The free end of a robot's sweeping roller needs a piece that carries its bearing pin and keeps hair away from the bearing. Datum: the end face of the roller's core, with + pointing into the core.

- Core: ABS tube with a 14.8 mm bore at the mouth, narrowing by 0.6° a side. Its fins reach 13.5 mm from the axis.
- Steel pin: 3 × 14 mm, on the axis from +7 to −7, knurled at its inner end.
- Bearing on the pin: −2.8 to −5.8.
- Felt washer: 19 mm across and 1 mm thick, ending at −2.8.
- Tunnel around the roller: radius 21.5 mm.
- Speed 1000 rpm; up to 9 N across the pin in a jam. No drive torque passes here.
- Permanent joint to the core.
- 100,000 a year.

The joint to the core is permanent, so ABS is the plain choice: it bonds well to an ABS tube. The spigot is 9 mm long and tapers with the bore, leaving 0.03 mm a side for adhesive.

A flange of 15 mm radius covers the ends of the fins and keeps hair on the roller, clear of the bearing. It is 1.8 mm thick, so its outer face meets the felt washer.

The pin is pressed into a 2.95 mm hole that stops 2 mm before the spigot's end; that floor sets the pin's depth. A ring-shaped hollow separates the 6.8 mm pin post from the outer wall of about 1.6 mm. Without it the spigot would be a solid 14.7 mm lump that sinks in moulding. The injection mould parts and gates at the flange.

The model, in CadQuery:

```python
"""Idle plug."""

import math
import cadquery as cq

DRAFT = 0.6  # degrees
LEAN = math.tan(math.radians(DRAFT))
LEAD = 0.3  # lead-in of holes, seats and shaft ends
CORE_R = 9


def turned(*profile):
    """The (radius, z) profile revolved about an upright axis."""
    return cq.Workplane("XZ").polyline(profile).close().revolve(360, (0, 0), (0, 1))


PLUG_L = 9
PLUG_T = 1.8


def roller_plug():
    """A flange that keeps hair from the bearing, on a spigot that is bonded into the core."""
    flange = cq.Workplane("XY").workplane(offset=-PLUG_T).circle(15).extrude(PLUG_T)
    spigot = turned((0, 0), (CORE_R - 1.63, 0), (CORE_R - 1.63 - PLUG_L * LEAN, PLUG_L - LEAD), (CORE_R - 1.63 - PLUG_L * LEAN - LEAD, PLUG_L), (0, PLUG_L))
    return flange.union(spigot)


groove = turned(
    (3.4 + PLUG_L * LEAN, 0),
    (CORE_R - 3.2 - PLUG_L * LEAN, 0),
    (CORE_R - 3.2, PLUG_L),
    (3.4, PLUG_L),
)
bore = cq.Workplane("XY").workplane(offset=-PLUG_T).circle(2.95 / 2).extrude(PLUG_T + PLUG_L - 2)

plug = roller_plug().cut(groove).cut(bore)
plug = plug.faces("<Z").edges(cq.selectors.RadiusNthSelector(0)).chamfer(LEAD)

result = plug
```
